Design the frame that carries a robot mower's controls in the hood's roof. Heights are from the roof's top, plan from its centre, with the hinge towards −x.

- Hood: a roof crowned to a radius of 4,000 mm, with a seat at −10, 219 mm square, round a 197 mm opening. Eight 3.3 mm holes, 104 out and ±40 across.
- Display at x = 52: glass 66 × 94 × 1.1 on a body 56 × 84 × 8.
- Key switch at (6, −40): 12 mm, 10.6 over flats.
- Sensor board: holes at (0, ±16), face at −19.5.
- Splash cover from below, with a foam gasket against the frame: 108 × 124 about x = 36, screws on 86 × 102, inside of its floor at −35.5.
- Lid, 186 square, with a finger tab 54 wide that reaches out to x = 98, its underside at +2: hinge block screwed at (−62, ±27), opens 90°. Shut, it rests at −2 on 8 × 3 magnets at (76, ±62). Its stop stem comes down to −11.

Rain gets past the lid, and the open lid gets leaned on. It stands in full sun. 2,000 a year.

Sun and a visible face point to ASA, and the many seats to one injection moulding with 2.5 mm walls.

The middle is a tray 190 mm square with its floor at −11.5, so the pressed stop stem clears it by 0.5 mm. Its corners have a 42 mm radius, but 35 at the hinge, where the lid needs room to swing. A crowned rim, 230 mm square, covers the hood's seat.

Rain will enter, so the tray is built to lose it. Four 5 mm drains near the corners end in spouts 5 mm long, a 2 mm plinth keeps the display's glass out of the puddle, and a lip under the floor sheds drips over the splash cover's seam.

Bosses under the floor take the sensor board and the cover. The floor alone would flex under a leaned-on lid, so ribs 11 mm deep run from the tray's wall past the hinge to a cross rib. Two posts hold the magnets at −2 and carry the shut lid.

The part in CadQuery (millimetres):

```python
"""Console. The top of the hood's roof, the brief's zero for heights, is at z = 310 here."""

from math import atan2, degrees, hypot, radians, tan
import cadquery as cq

THIN = 2.5
DRAFT, LEAST_DRAFT = 0.75, 0.55
THIN_CORNER_R = 1.2
ROOT_R = 0.7
PILOT = {2.9: 2.3, 3.5: 2.8, 4.2: 3.3}  # cored holes for thread-forming screws
CLEAR = {2.9: 3.3, 3: 3.4, 3.5: 4, 4: 4.5, 4.2: 4.8, 5: 5.5, 6: 6.6}
MAGNET_D, MAGNET_H = 8, 3
HOOD_TOP = 310
HOOD_CROWN = 4000
BEZEL_HALF, BEZEL_CORNER, BEZEL_TOP, PANEL_CROWN = 115, 60, 317, 1500
DIMPLE_OUT, DIMPLE_PITCH, DIMPLE_CORNER, DIMPLE_D, DIMPLE_DEEP = 105, 54, 90, 4, 0.5  # round the bezel
TRAY_HALF, TRAY_CORNER, TRAY_Z = 95, 42, 298.5
TRAY_HINGE_CORNER = 35  # room for the lid's swing
CONSOLE_SEAT, CONSOLE_SCREW_OUT, CONSOLE_SCREW_PITCH = 300, 104, 80
PANEL_LOW = 312
TAB_HALF, TAB_OUT = 27, 98
HINGE_Y = 27
HINGE_SCREW_X = -62
CATCH_X, CATCH_Y, CATCH_Z = 76, 62, 308
DISPLAY_X = 52
LENS_SIZE = (66, 94, 1.1)
PLINTH_H = 2
WINDOW = (57, 85)
WINDOW_CORNER = 1
LENS_CORNER = 4
TRAY_DRAIN, TRAY_DRAIN_D, CROSS_RIB_X = (76, 80), 5, -28
KEY_SWITCH = (6, -40)
KEY_SWITCH_D = 12
KEY_SWITCH_FLATS = 10.6
BOX_X, BOX_SIZE, BOX_CORNER, BOX_LOW, BOX_SCREW_PITCH = 36, (108, 124), 18, 272, (86, 102)  # the console's cover
DRIP_H = 5
HALL_PITCH = 32
HALL_GAP = 5.5
BOSS_HOLE = 6.9


def slope(angle):
    return tan(radians(angle))


def both(points):
    """Each point and its mirror images in x and y."""
    return sorted({(sx * x + 0, sy * y + 0) for x, y in points for sx in (-1, 1) for sy in (-1, 1)})


def grid(pitches, x=0, y=0):
    return [(x + a, y + b) for a, b in both([(pitches[0] / 2, pitches[1] / 2)])]


def oblong(length, width, radius, x=0):
    return cq.Sketch().push([(x, 0)]).rect(length, width).reset().vertices().fillet(radius)


def prism(sketch, z0, z1, draft=0):
    """The sketch at z0, drawn to z1 and narrowing by the draft."""
    return cq.Workplane("XY", origin=(0, 0, z0)).placeSketch(sketch).extrude(z1 - z0, taper=draft)


def pins(points, z0, z1, d, draft=0):
    """Round posts or holes, d across at z1 and widening by the draft towards z0."""
    height = abs(z1 - z0)
    places = cq.Workplane("XY", origin=(0, 0, z0)).pushPoints(points)
    if not draft:
        return places.circle(d / 2).extrude(z1 - z0)
    pin = cq.Solid.makeCone(d / 2 + height * slope(draft), d / 2, height, cq.Vector(0, 0, 0), cq.Vector(0, 0, z1 - z0))
    return places.eachpoint(lambda loc: pin.moved(loc), True)


def cored(points, mouth, floor, d):
    """Moulded holes, d across half-way down, with the least draft."""
    return pins(points, mouth, floor, d - abs(floor - mouth) * slope(LEAST_DRAFT), LEAST_DRAFT)


def web(a, b, z0, z1, thick=1.6, draft=LEAST_DRAFT):
    """A drafted rib from a to b, rooted at z0, this thick at its free edge z1."""
    root = thick / 2 + abs(z1 - z0) * slope(draft)
    dx, dy = b[0] - a[0], b[1] - a[1]
    middle = ((a[0] + b[0]) / 2, (a[1] + b[1]) / 2)
    plan = cq.Sketch().push([middle]).rect(hypot(dx, dy), 2 * root, angle=degrees(atan2(dy, dx)))
    return prism(plan, z0, z1, draft)


def ball(top, radius):
    """A large sphere, whose top crowns a cover."""
    return cq.Workplane("YZ", origin=(0, 0, top - radius)).sphere(radius)


def crowned(sketch, low, top, crown, edge, draft):
    """A drafted block with a spherical top and a rounded edge."""
    block = prism(sketch, low, top + 2, draft).intersect(ball(top, crown))
    return block.faces("%SPHERE").edges().fillet(edge)


def inside_corners(body, where=lambda middle: True):
    """The edges along which two faces meet in a sharp inside corner; where picks among them by their middles."""
    solid = body.solids().val()

    def inside_corner(edge):
        middle = edge.positionAt(0.5)
        normals = [face.normalAt(middle) for face in edge.ancestors(solid, "Face").Faces()]
        one, other = normals[0], normals[-1]
        if one.cross(other).Length <= 0.4 or not where(middle):
            return False
        # a step off one face and behind the other stays in the material only at an inside corner
        return solid.isInside(middle + (one - other) * 0.01)

    return body.edges().filter(inside_corner)


def tray_plan(grow):
    half, front, back = TRAY_HALF + grow, TRAY_CORNER + grow, TRAY_HINGE_CORNER + grow
    return (
        cq.Sketch()
        .rect(2 * half, 2 * half)
        .vertices("<X")
        .fillet(back)
        .reset()
        .vertices(">X")
        .fillet(front)
    )


def round_hood(points):
    """Points of the +y side, repeated on all four."""
    return [p for x, y in points for p in ((x, y), (-y, x), (-x, -y), (y, -x))]


CONSOLE_SCREWS = round_hood([(-CONSOLE_SCREW_PITCH / 2, CONSOLE_SCREW_OUT), (CONSOLE_SCREW_PITCH / 2, CONSOLE_SCREW_OUT)])


def square(half, corner):
    return oblong(2 * half, 2 * half, corner)


TRAY_LOW = TRAY_Z - THIN
PLINTH_TOP = TRAY_Z + PLINTH_H
HALL_Z = TRAY_LOW - HALL_GAP
BOX_SCREWS = grid(BOX_SCREW_PITCH, BOX_X)
CATCHES = [(CATCH_X, -CATCH_Y), (CATCH_X, CATCH_Y)]
HINGE_SCREWS = [(HINGE_SCREW_X, -HINGE_Y), (HINGE_SCREW_X, HINGE_Y)]


def hall_screws(x, y):
    return [(x, y - HALL_PITCH / 2), (x, y + HALL_PITCH / 2)]


def console_tray(grow):
    block = prism(tray_plan(grow), BEZEL_TOP + 2, TRAY_Z - grow, DRAFT)
    return block.faces("<Z").edges().fillet(THIN_CORNER_R + grow)


def finger_notch(grow):
    return prism(oblong(26 + 2 * grow, 2 * TAB_HALF + 7 + 2 * grow, 6 + grow, TAB_OUT - 7.5), BEZEL_TOP, PANEL_LOW - 1 - grow, 3)


def bezel_dimples():
    """Three on each side and one in each corner; the finger notch takes the place of one."""
    points = round_hood([(k * DIMPLE_PITCH, DIMPLE_OUT) for k in (-1, 0, 1)] + [(DIMPLE_CORNER, DIMPLE_CORNER)])
    dimples = []
    for x, y in points:
        if x < TAB_OUT or abs(y) > TAB_HALF:
            crown = BEZEL_TOP - (x * x + y * y) / (2 * PANEL_CROWN)
            dimples.append(pins([(x, y)], crown + 1, crown - DIMPLE_DEEP, DIMPLE_D, 45))
    return dimples


def box_plan(grow):
    return oblong(BOX_SIZE[0] + 2 * grow, BOX_SIZE[1] + 2 * grow, BOX_CORNER + grow, BOX_X)


def key_switch_section(play=0):
    return (
        cq.Sketch()
        .push([KEY_SWITCH])
        .circle((KEY_SWITCH_D + play) / 2)
        .rect(KEY_SWITCH_FLATS + play, 2 * KEY_SWITCH_D, mode="i")
    )


hollow = (
    crowned(square(BEZEL_HALF - THIN, BEZEL_CORNER - THIN), 304, BEZEL_TOP - THIN, PANEL_CROWN - THIN, ROOT_R, 3)
    .cut(pins(CONSOLE_SCREWS, BEZEL_TOP, 303, 6.1, DRAFT))
    .cut(finger_notch(THIN))
)
console = (
    crowned(square(BEZEL_HALF, BEZEL_CORNER), 305, BEZEL_TOP, PANEL_CROWN, 2, 3)
    .cut(ball(HOOD_TOP + 0.1, HOOD_CROWN))
    .cut(hollow)
    .union(console_tray(THIN).intersect(ball(BEZEL_TOP - 1, PANEL_CROWN)))
    .cut(console_tray(0))
)
console = inside_corners(console).fillet(THIN_CORNER_R).mirror("XZ")
for dent in [finger_notch(0), *bezel_dimples()]:
    console = console.cut(dent)
console = console.union(pins(CONSOLE_SCREWS, 310, CONSOLE_SEAT, 6, DRAFT))
console = console.cut(cored(CONSOLE_SCREWS, CONSOLE_SEAT, CONSOLE_SEAT + 9, PILOT[2.9]))

# holds the glass above the water in the tray
console = console.union(prism(oblong(LENS_SIZE[0] + 0.6, LENS_SIZE[1] + 0.6, LENS_CORNER + 0.3, DISPLAY_X), TRAY_Z - 1, PLINTH_TOP, 3))
# spouts of the drains
console = console.union(pins(both([TRAY_DRAIN]), TRAY_LOW + 1, TRAY_LOW - DRIP_H, TRAY_DRAIN_D + 3.4, DRAFT))
# sheds water over the cover's seam
console = console.union(
    prism(box_plan(3), TRAY_LOW + 1, TRAY_LOW - DRIP_H, 1).cut(prism(box_plan(1.2), TRAY_LOW - DRIP_H, TRAY_LOW + 1, 1))
)
console = (
    console.cut(prism(oblong(WINDOW[0] + 0.2, WINDOW[1] + 0.2, WINDOW_CORNER, DISPLAY_X), TRAY_LOW, PLINTH_TOP, 1))
    .cut(prism(key_switch_section(0.2), TRAY_LOW, TRAY_Z))
    .cut(cored(both([TRAY_DRAIN]), TRAY_LOW - DRIP_H, TRAY_Z, TRAY_DRAIN_D))
)
for points, z, deep in ((BOX_SCREWS, BOX_LOW + THIN, BOSS_HOLE + 1), (hall_screws(0, 0), HALL_Z, BOSS_HOLE)):
    console = console.union(pins(points, TRAY_LOW + 1, z, 5.8, DRAFT))
    console = console.cut(cored(points, z, z + deep, PILOT[2.9]))

ribs = [((-TRAY_HALF - 1, y), (CROSS_RIB_X, y)) for y in (-HINGE_Y - 6, HINGE_Y + 6)] + [((CROSS_RIB_X, -TRAY_HALF - 1), (CROSS_RIB_X, TRAY_HALF + 1))]
for a, b in ribs:  # carry the open lid's hinge
    console = console.union(web(a, b, TRAY_LOW + 2, TRAY_LOW - 11, 1.8))

# the gasket's seat stays flat
seat = prism(box_plan(2), BOX_LOW, TRAY_Z).val()
console = inside_corners(console, lambda p: p.z < TRAY_Z - 1 and not seat.isInside(p)).fillet(ROOT_R)

console = (
    console.union(pins(CATCHES, TRAY_Z - 1, CATCH_Z, MAGNET_D + 3.5, DRAFT))  # the lid rests on these
    .cut(pins(CATCHES, CATCH_Z, CATCH_Z - MAGNET_H - 0.2, MAGNET_D + 0.1))
    .cut(pins(CATCHES, CATCH_Z, TRAY_Z, 6, DRAFT))
    .cut(pins(HINGE_SCREWS, TRAY_LOW, TRAY_Z, CLEAR[2.9]))
)

result = console
```
